The sheet-steel cover round a robot's base slides on from the front and is then fixed to the bottom plate at four places. Design the piece that joins cover and plate there.

Datum: the fixing hole's axis, at the plate's top.

- The plate is 4 mm thick, with a hole of 5.5 mm. Only its underside can be reached once the cover is on.
- The cover's inner face is upright, 14 mm outboard of the hole. The cover is 1 mm steel, and its outside must stay free of screws.
- While the cover slides on, the piece travels with it past a wheel, whose face lies 12 mm inboard of the hole's axis.
- Driven against a wall, the robot pushes with at most 376 N, so 94 N on each piece, along the direction of travel.
- The cover comes off for service many times.
- 800 a year; indoors.

Since the outside must stay clean and only the underside is in reach, the bracket belongs to the cover: it is welded inside it and carries a captive M4 nut, into which a screw comes from below.

It is an angle of 1.5 mm DC01, laser-cut and bent once. The upright leg is 25 high and 30 wide, room enough for spot welds, and its outer face lies 14 mm from the hole, flat on the cover. The foot reaches 10 mm inboard of the hole. That leaves 2 mm to the passing wheel, and it is why the foot isn't longer.

The 94 N run along the width of both legs, where the angle is stiffest, so 1.5 mm is ample; it also gives a clinch nut enough metal. The nut's hole is 5.4 mm. The bracket is coated together with the cover, with the nut's place masked. A steel nut stands repeated service better than a thread cut in the sheet.

The model, in OpenSCAD:

```openscad
// Cover bracket. Origin: the screw, on the bottom plate.

$fn = 96;

WIDTH = 400;
SIDE = WIDTH / 2;
SKIN = 1;     // sheet of the covers
FRAME = 1.5;  // sheet of frames and brackets
BRACKET = [24, 30, 25];
BRACKET_SCREW_X = 185;
CLINCH = [5.4, 7.9, 2];  // M4: hole, body, height
eps = 0.01;

back = SIDE - SKIN - BRACKET_SCREW_X;

function arc(centre, r, from, to, steps = $fn / 4) =
    [for (i = [0:steps])
        let (a = from + (to - from) * i / steps)
        centre + r * [cos(a), sin(a)]];

// Section of a bent sheet: a foot that ends at x = back, and a wall up from there.
// The inside radius is t.
module bent(foot, wall, t) {
    centre = [back - 2 * t, 2 * t];
    polygon(concat(
        [[back - foot, 0]],
        arc(centre, 2 * t, -90, 0),
        [[back, wall], [back - t, wall]],
        arc(centre, t, 0, -90),
        [[back - foot, t]]
    ));
}

difference() {
    rotate([90, 0, 0])
        linear_extrude(BRACKET[1], center = true)
            bent(BRACKET[0], BRACKET[2], FRAME);
    translate([0, 0, -eps])
        cylinder(d = CLINCH[0], h = FRAME + 2 * eps);
}
```
